- Joins the two halves of a robot's flipper shaft, end to end, in the middle of the body.
- Each half ends in a square, 26.96 mm across flats and 26 mm long, whose corners are rounded to the shaft's 35 mm. The ends butt at the datum, the middle of the joint.
- Torque: up to 1,300 Nm, both ways, when one flipper bears the whole load. The shaft turns slowly.
- Room: 55 mm to each side along the shaft. A gearbox alongside leaves 30 mm from the shaft's axis.
- It sits in a dry, closed housing and must not fret loose.
- Sixty a year, one in each robot.

Squares carry the torque, so the coupling is a plain sleeve with a 27 mm square bore: turned from quenched and tempered 42CrMo4, then broached through.

Each square bears on flats 22 mm wide over 25.5 mm. At 1,300 Nm the pressure near the corners peaks at about 310 MPa, which rules out 6061 aluminium and mild steel.

The outside is 52 mm, 4 mm clear of the gearbox. That leaves 6.9 mm of wall over the bore's corners, where the twist makes about 66 MPa of shear. The squares also wedge the sleeve outward: 44 kN on each flat pulls the wall at each corner with 31 kN, or about 175 MPa on average over 6.9 by 25.5 mm. That is the greater load, and the steel, which yields at about 650 MPa, bears both.

It is 51 mm long, 0.5 mm short of the squares at each end, so that the shaft halves butt before the sleeve can jam on their shoulders. The 0.04 mm of play lets it slide on by hand; retaining compound fills it against fretting.

The part in FreeCAD (millimetres):

```python
"""Shaft coupling."""

import FreeCAD as App
import Part
from FreeCAD import Vector

SQUARE = 27
SQUARE_L = 26
COUPLING_HALF = SQUARE_L - 0.5

part = Part.makeCylinder(52 / 2, 2 * COUPLING_HALF, Vector(0, 0, -COUPLING_HALF))  # joins the two halves, which butt at z = 0
part = part.makeChamfer(1, [e for e in part.Edges if isinstance(e.Curve, Part.Circle)])
part = part.cut(Part.makeBox(SQUARE, SQUARE, 2 * COUPLING_HALF, Vector(-SQUARE / 2, -SQUARE / 2, -COUPLING_HALF)))

result = part
Part.show(result)
```
